- Lower half of a small robot's can-shaped body; carries everything inside. Datum: middle of the wheel axis, x along it, y rearward, z up.
- Upper shell: meets it at z = 0, outline 49 x 52 mm; M2 screws at (±28, ±12), inside the wheel cups (inner radius 26.25 mm).
- Two servos: cases 12.2 mm wide on y = 0, undersides at z = -16.9; lower tabs' inner faces at x = ±19.75, screws at z = -19.4.
- Ranger: board 45 x 20 x 1.6 mm, front at y = -12.3; 16 mm cans at x = ±13, reaching y = -24.3.
- Pouch cell 32 x 8 x 15 mm behind the servos; it swells 0.4 mm. A guard of 1 mm PET sheet lies on top of it.
- Steel ballast under the servos, 26 mm long.
- Circuit board on z = 0, screws at (±19.2, 9.8).
- Loads: 15 N inward on each tab, 30 N forward on one board screw.
- Indoors; 50 a year, no mould budget.

Nearly everything drops in from above, so I print the shell in PLA with its open side up. The floors that parts stand on are then top faces, and supports carry only the belly. The wall is 2 mm, the end walls 1.6 mm.

Each servo stands on the floor of a cradle. Two pairs of lands, 12.5 mm apart, leave 0.15 mm a side: enough to line up the case without gripping it. The tab bears on 6 mm of cradle, which also takes its screw.

A 1.5 mm partition separates servos and cell. The cell's pocket is 9 mm wide, which is the 8 mm cell, 0.3 mm a side and 0.4 mm for swelling.

The screw lugs stand 7 mm out of the end walls, with undersides at 45° so that they print without support. They have 3 mm holes for brass inserts, because screws cut into PLA would wear with repeated opening. The rear lugs are wider and carry 1.2 mm high cones that locate the upper shell.

CAD program (CadQuery, mm):

```python
"""Lower shell."""

import cadquery as cq

FIT = 0.3  # clearance a side in printed pockets
LEAD_IN = 0.4
FUNNEL = (1, 1.4)  # across, along: the wider lead-in of the slots for the ranger's board
RIB = 1.5  # inner ribs, three beads
BODY_D = 52
BODY_L = 49
BODY_CHAMFER = 0.4
WALL = 2
END_WALL = 1.6
BODY_R = BODY_D / 2
ROOM_R = BODY_R - WALL
END_X = BODY_L / 2
ROOM_X = END_X - END_WALL
EYE_PITCH = 26
EYE_D = 16.6
EYE_EDGE_R = 1.4
RELIEF_D = 20.2
RELIEF_DEPTH = 0.4
COLLAR_Y = -20  # inner end of the collars that carry the cans
WHEEL_W = 11.5
WHEEL_GAP = 1.25
DISC_T = 2
FACE_X = END_X + WHEEL_GAP + WHEEL_W
INSERT_D = 3
INSERT_HOLE_DEPTH = 5.5
PILOT_D = 1.6
PILOT_DEPTH = 7.4
LUG_L = 7
LUG_W = 7
LUG_Y = 12
LOWER_LUG_T = 5.4  # at the tip
REAR_LUG_W = 12.6  # the rear lugs also carry a locating cone
LUG_CORNER_R = 3
CONE_D, CONE_H, CONE_Y = 4.4, 1.2, 17.5  # 45 degrees
LUG_X = END_X + LUG_L / 2
LUG_SPOTS = [(i * LUG_X, j * LUG_Y) for i in (-1, 1) for j in (-1, 1)]
CONE_SPOTS = [(i * LUG_X, CONE_Y) for i in (-1, 1)]
SERVO_L = 23
SERVO_W = 12.2
OUTPUT_H = 30
TAB_SPAN, TAB_Z, TAB_T = 32.5, 16, 2.5
TAB_PITCH = 28
SERVO_NEAR = SERVO_W / 2
SERVO_FAR = SERVO_L - SERVO_NEAR
SERVO_MID = SERVO_L / 2 - SERVO_NEAR
HORN_FLOOR = 1.5  # outer face to the end of the spline
HORN_X = FACE_X - DISC_T
SERVO_X = HORN_X - HORN_FLOOR - OUTPUT_H
TAB_X = SERVO_X + TAB_Z
LOWER_SCREW_Z = -SERVO_MID - TAB_PITCH / 2
CRADLE_L = 6
CRADLE_X = TAB_X - CRADLE_L
CHEEK_Y = SERVO_W / 2 + FIT
LAND_FIT = 0.15  # clearance a side between a servo's case and its lands
LAND_Y = SERVO_W / 2 + LAND_FIT
DRIVER_SLOT_W = 4.6
RANGER_H = 20
RANGER_T = 1.6
CAN_H = 12
CAN_FRONT_Y = -24.3
RANGER_Y = CAN_FRONT_Y + CAN_H
CELL_T = 8
CELL_H = 15
CELL_SWELL = 0.4  # more room behind the cell
GUARD_T = 1
CELL_FLOOR_Z = -18.6
PARTITION_Y = CHEEK_Y + RIB
CELL_Y = PARTITION_Y + FIT + CELL_T / 2
CELL_TOP_Z = CELL_FLOOR_Z + CELL_H
GUARD_TOP_Z = CELL_TOP_Z + GUARD_T
BOARD_L = 44
BOARD_SCREWS = [(-19.2, 9.8), (19.2, 9.8)]
BOSS_D, LEDGE_W = 5.6, 1


def block(xs, ys, zs):
    """A box between the given faces."""
    size = [abs(b - a) for a, b in (xs, ys, zs)]
    return cq.Workplane("XY", origin=(min(xs), min(ys), min(zs))).box(*size, centered=False)


def end_blocks(xs, ys, zs):
    """The same box at both ends of the body."""
    return block(xs, ys, zs).mirror("YZ", union=True)


def barrel(r, x):
    """A cylinder along the body's axis, from -x to x."""
    return cq.Workplane("YZ", origin=(-x, 0, 0)).circle(r).extrude(2 * x)


def bar(points, x):
    """A profile in y and z, extruded from -x to x."""
    return cq.Workplane("YZ", origin=(-x, 0, 0)).polyline(points).close().extrude(2 * x)


def eye_plugs(d):
    """Round plugs at both eyes, from the inner ends of the collars out through the front."""
    return (
        cq.Workplane("XZ", origin=(0, COLLAR_Y, 0))
        .rarray(EYE_PITCH, 1, 2, 1)
        .circle(d / 2)
        .extrude(BODY_R)
    )


def slot_outline(low, high, mouth, floor, flare=(LEAD_IN, LEAD_IN)):
    """A slot between low and high that runs from its flared mouth to its floor."""
    across, along = flare
    throat = mouth + (along if floor > mouth else -along)
    return [(low - across, mouth), (low, throat), (low, floor), (high, floor), (high, throat), (high + across, mouth)]


def lug_pair(front, width):
    """A bar with rounded corners under the seam plane, whose ends are two screw lugs."""
    return (
        cq.Workplane("XY", origin=(0, front + width / 2, 0))
        .rect(BODY_L + 2 * LUG_L, width)
        .extrude(-LOWER_LUG_T - LUG_L)
        .edges("|Z")
        .fillet(LUG_CORNER_R)
    )


def half_can():
    """What both shells share, dome up: wall, end walls, eyes with their collars, and the ranger's guides."""
    relief = eye_plugs(RELIEF_D).cut(barrel(BODY_R - RELIEF_DEPTH, END_X))
    guide_y = (RANGER_Y - FIT - WALL, RANGER_Y + RANGER_T + FIT + WALL)
    room = (
        barrel(ROOM_R, ROOM_X)
        .cut(eye_plugs(EYE_D + 2 * WALL))
        .cut(end_blocks((ROOM_X - RIB, ROOM_X), guide_y, (0, BODY_R)))
    )
    # for the ranger's board, flared on all four sides
    slot = bar(
        slot_outline(RANGER_Y - FIT, RANGER_Y + RANGER_T + FIT, 0, RANGER_H / 2 + FIT, FUNNEL), END_X
    ).intersect(
        cq.Workplane("XZ")
        .polyline(slot_outline(-ROOM_X, ROOM_X, 0, RANGER_H, FUNNEL))
        .close()
        .extrude(BODY_R)
    )
    return (
        barrel(BODY_R, END_X)
        .edges("%CIRCLE")
        .chamfer(BODY_CHAMFER)
        .cut(relief)
        .cut(eye_plugs(EYE_D))
        # mouths of the eyes, inside the rims of the reliefs
        .edges("%BSPLINE")
        .filter(lambda e: e.BoundingBox().zmax < (EYE_D + RELIEF_D) / 4)
        .fillet(EYE_EDGE_R)
        .intersect(block((-BODY_L, BODY_L), (-BODY_D, BODY_D), (0, BODY_D)))
        .cut(room)
        .cut(slot)
    )


cell_back = CELL_Y + CELL_T / 2 + FIT + CELL_SWELL
boss_x, boss_y = BOARD_SCREWS[1]
rear_wall = [
    (cell_back, -BODY_R),
    (cell_back + RIB, -BODY_R),
    (cell_back + RIB, GUARD_TOP_Z),
    (cell_back + LEAD_IN, GUARD_TOP_Z),
    (cell_back, GUARD_TOP_Z - LEAD_IN),
]
inside = (
    # Servo cradles and the partition behind them
    end_blocks((CRADLE_X, ROOM_X), (-PARTITION_Y, PARTITION_Y), (-BODY_R, 0))
    .union(block((-ROOM_X, ROOM_X), (CHEEK_Y, PARTITION_Y), (-BODY_R, 0)))
    # Floor and rear wall for the cell
    .union(block((-ROOM_X, ROOM_X), (PARTITION_Y, cell_back), (-BODY_R, CELL_FLOOR_Z)))
    .union(bar(rear_wall, ROOM_X))
    # Bosses and ledges for the board
    .union(end_blocks((boss_x - BOSS_D / 2, ROOM_X), (PARTITION_Y, boss_y + BOSS_D / 2), (-BODY_R, 0)))
    .union(end_blocks((BOARD_L / 2 - LEDGE_W, ROOM_X), (PARTITION_Y, BODY_R), (-BODY_R, 0)))
    .intersect(barrel(BODY_R - WALL / 2, END_X))
)

# Undersides at 45 degrees
lug_root = LOWER_LUG_T + LUG_L
undersides = (
    cq.Workplane("XZ", origin=(0, BODY_R, 0))
    .polyline([(-END_X - lug_root, 0), (END_X + lug_root, 0), (END_X, -lug_root), (-END_X, -lug_root)])
    .close()
    .extrude(BODY_D)
)
cone = cq.Solid.makeCone(CONE_D / 2, CONE_D / 2 - CONE_H, CONE_H)
lugs = (
    lug_pair(-LUG_Y - LUG_W / 2, LUG_W)
    .union(lug_pair(LUG_Y - LUG_W / 2, REAR_LUG_W))
    .cut(block((-END_X, END_X), (-BODY_R, BODY_R), (-BODY_R, 0)))
    .intersect(undersides)
    .union(cq.Workplane("XY").pushPoints(CONE_SPOTS).eachpoint(lambda loc: cone.moved(loc)))
)

# two pairs to a servo: its case slides in between them, and they line it up for the tab screws
lands = (
    end_blocks((CRADLE_X, CRADLE_X + RIB), (-CHEEK_Y, CHEEK_Y), (-SERVO_FAR, -LEAD_IN))
    .union(end_blocks((ROOM_X + LEAD_IN, END_X), (-CHEEK_Y, CHEEK_Y), (-SERVO_FAR, -LEAD_IN)))
    .cut(bar(slot_outline(-LAND_Y, LAND_Y, -LEAD_IN, -SERVO_FAR, (FIT, 2 * LEAD_IN)), END_X))
)

# Servo pockets, through the end walls, on whose floors the cases stand; seats and screw holes for the lower tabs
servo_pockets = bar(slot_outline(-CHEEK_Y, CHEEK_Y, 0, -SERVO_FAR), END_X)
tab_seats = (
    cq.Workplane("XZ", origin=(0, CHEEK_Y, 0))
    .polyline(slot_outline(TAB_X, TAB_X + TAB_T + 2 * FIT, -SERVO_FAR, -SERVO_MID - TAB_SPAN / 2 - 2 * FIT))
    .close()
    .extrude(2 * CHEEK_Y)
    .mirror("YZ", union=True)
)
# The pilot for a servo's screw, and a way for the driver that opens toward the axis
screw_seat = (TAB_X, 0, LOWER_SCREW_Z)
tab_screw_holes = (
    block(
        (TAB_X, END_X),
        (-DRIVER_SLOT_W / 2, DRIVER_SLOT_W / 2),
        (LOWER_SCREW_Z, LOWER_SCREW_Z + DRIVER_SLOT_W),
    )
    .union(cq.Workplane("YZ", origin=screw_seat).circle(DRIVER_SLOT_W / 2).extrude(END_X - TAB_X))
    .union(cq.Workplane("YZ", origin=screw_seat).circle(PILOT_D / 2).extrude(-CRADLE_L))
    .mirror("YZ", union=True)
)

shell = (
    half_can()
    .mirror("XY")
    .union(inside)
    .union(lugs)
    .cut(servo_pockets)
    .cut(tab_seats)
    .union(lands)
    .cut(tab_screw_holes)
)

# Holes for the inserts, pilots for the board's screws
for spots, d, depth in ((LUG_SPOTS, INSERT_D, INSERT_HOLE_DEPTH), (BOARD_SCREWS, PILOT_D, PILOT_DEPTH)):
    drill = (
        cq.Workplane("XZ")
        .polyline([(0, 0), (d / 2 + LEAD_IN, 0), (d / 2, -LEAD_IN), (d / 2, -depth), (0, -depth)])
        .close()
        .revolve(360, (0, 0), (0, 1))
        .val()
    )
    shell = shell.cut(cq.Workplane("XY").pushPoints(spots).eachpoint(lambda loc: drill.moved(loc)))

result = shell
```
